- Job: the single grip by which one person lifts a spraying drone with a full tank.
- Datum: the highest point of the lid's outside, z up, y along the grip.
- Lid: a dome 7 mm outside an ellipsoid of 170 mm radius and 225 mm half-height. Two 4.5 mm holes pass through it square to the skin, at y = ±50.1, z = -9.5, leaning outward 21 degrees. The lid is 3.5 mm thick, its edges lie at y = ±65, and its inside is open to a screwdriver.
- Load: 250 N straight up, from a gloved hand.
- Room: the whole drone must stay under 750 mm, which leaves 144 mm above the datum.
- Outdoors, in sun and crop chemicals.
- 200 a year.

The grip has to pass 250 N into two points of a domed lid. I print it in PA12: at 200 a year no mould is needed, and the feet can follow the dome directly.

A gloved hand needs about 110 mm by 45 mm. Arms that slope down from a short flat would carry a central pull mainly as tension, but with 36 mm under the middle they leave only 20 mm where the feet begin, 80 mm apart. So the bar runs straight between upright arms, 110 mm apart inside and flush with the feet outside. It lies 48 mm above the lid's top, because the feet rise 3 mm above that and must leave 45 mm too. The grip then stands 62 mm above the lid, well within the 144 mm of room.

Such a bar bends, by up to 250 N x 120 mm / 4 = 7,500 N mm, so it is 20 mm wide and 14 mm deep, which keeps it at 12 MPa where PA12 bears about 45. Its long edges are rounded by 2.5 mm for the hand. The arms are 20 x 10 mm. Held stiffly at their ends, they bend by up to half as much as the bar, which together with the pull makes 13 MPa. An off-centre grip puts more of the pull on one foot, and a yielding lid adds bending; a pull test must cover both.

Each foot is 20 x 25 mm and keeps the grip from tilting on the skin, with 0.1 mm left under it. The pull itself enters the lid from inside, under the screws' heads. A blind 5 mm hole, square to the skin, takes an M4 heat-set insert. The screws come from inside the lid, so nobody can undo them while it is shut.

CAD program (CadQuery, mm):

```python
"""Handle. z = 0 is the floor under the drone; the brief's datum lies at z = 606."""

import math
import cadquery as cq

SEAM = 374  # height of the ellipsoid's centre
EGG_R = 170
CROWN_H = 225
SKIN_TURN = 112
LID_GAP = 3.5
LID_T = 3.5
LID_SHOULDER_Z = 582
LID_LIFT = LID_GAP + LID_T
HANDLE_TOP, HANDLE_W, HANDLE_T, HANDLE_SPAN, HANDLE_CORNER_R = 668, 20, 14, 55, 6  # leaves a gloved hand 110 x 45 mm between the arms, over the feet
HANDLE_FOOT_U, HANDLE_FOOT_L, HANDLE_FOOT_TOP = 52.5, 25, 609
HANDLE_SCREW_Z = 590
BED = 0.1


def polar(r, angle):
    return r * math.cos(math.radians(angle)), r * math.sin(math.radians(angle))


def crown_point(angle, lift=0.0):
    """Radius, height and outward normal of a point on the ellipsoid, or lifted off it."""
    c, s = polar(1, angle)
    normal = cq.Vector(CROWN_H * c, EGG_R * s, 0).normalized()
    return EGG_R * c + lift * normal.x, SEAM + CROWN_H * s + lift * normal.y, normal


def crown_angle(z):
    return math.degrees(math.asin((z - SEAM) / CROWN_H))


def dome(lift):
    """The ellipsoid's upper half as a solid, its skin lifted or sunk."""
    return (
        cq.Workplane("XZ")
        .spline([crown_point(a, lift)[:2] for a in range(0, 91, 5)], tangents=[(0, 1), (-1, 0)])
        .lineTo(0, SEAM)
        .close()
        .revolve(360, (0, 0), (0, 1))
        .rotate((0, 0, 0), (0, 0, 1), SKIN_TURN)
    )


inner, outer = HANDLE_FOOT_U - HANDLE_FOOT_L / 2, HANDLE_FOOT_U + HANDLE_FOOT_L / 2
low = LID_SHOULDER_Z - 5  # the dome trims the feet
side = [(outer, HANDLE_TOP), (outer, low), (inner, low), (inner, HANDLE_FOOT_TOP), (HANDLE_SPAN, HANDLE_FOOT_TOP), (HANDLE_SPAN, HANDLE_TOP - HANDLE_T)]
handle = (
    cq.Workplane("YZ")
    .workplane(offset=-HANDLE_W / 2)
    .polyline(side + [(-u, z) for u, z in side[::-1]])  # bar, arms and feet in one
    .close()
    .extrude(HANDLE_W)
    .edges("|X")
    .filter(lambda e: e.Center().z > LID_SHOULDER_Z)
    .fillet(HANDLE_CORNER_R)
    .faces("<X or >X")
    .edges()
    .filter(lambda e: e.Center().z > LID_SHOULDER_Z)
    .fillet(2.5)
    .cut(dome(LID_LIFT + BED))
)

# heat-set inserts M4
r, height, normal = crown_point(crown_angle(HANDLE_SCREW_Z), LID_LIFT + BED - 1)
bore = cq.Workplane(cq.Plane((r, 0, height), (0, 1, 0), (normal.x, 0, normal.y))).circle(5 / 2).extrude(8.5)
for turn in (90, -90):
    handle = handle.cut(bore.rotate((0, 0, 0), (0, 0, 1), turn))

result = handle
```
